- Holds up the flat top of a thin ABS cover and ties it down to a steel floor plate.
- Distance from the plate's top face to the cover's underside: 59.6 mm, both faces level.
- The plate is 5 mm thick and has a 6 mm hole on the post's axis, reached from below.
- The cover grows and shrinks with temperature and must be free to shift slightly on the plate.
- It comes off for service with its posts attached.
- Beside it: a camera opening up to 51 mm from the robot's centre line and an antenna from 129 mm. The post's axis is at 80 mm.
- Load: its share of a cover of less than 1 kg.
- Nothing may show on the cover's outside.
- Quantity: 240 a year.

Nothing may show outside, so the post is glued to the cover. ABS rod suits that: solvent welds it to an ABS cover, and both grow alike.

The rod is 20 mm thick, which gives 314 mm² of glue face and stands well clear of camera and antenna. It is faced, drilled and parted on the lathe to 59.6 mm, the full distance between the two faces.

From below, a 3.3 mm hole 18 mm deep takes a 4.2 mm tapping screw. A 19 mm screw reaches 14 mm into the post through the 5 mm plate. In the plate's 6 mm hole the screw has 0.9 mm to spare all round, so the post can move with the cover. The lower rim has a 0.5 mm chamfer.

The model, in CadQuery:

```python
"""Nose post."""

import cadquery as cq

NOSE_Z = 157
NOSE_T = 2.4
NOSE_POST_D, NOSE_PILOT, NOSE_PILOT_DEPTH = 20, 3.3, 18
FLOOR_Z = 90
FLOOR_T = 5
BED_Z = FLOOR_Z + FLOOR_T


post = (
    cq.Workplane("XY")
    .circle(NOSE_POST_D / 2)
    .extrude(NOSE_Z - NOSE_T - BED_Z)
    .faces("<Z")
    .edges()
    .chamfer(0.5)
    .faces("<Z")
    .workplane(origin=(0, 0, 0))
    .hole(NOSE_PILOT, NOSE_PILOT_DEPTH)
)

result = post
```
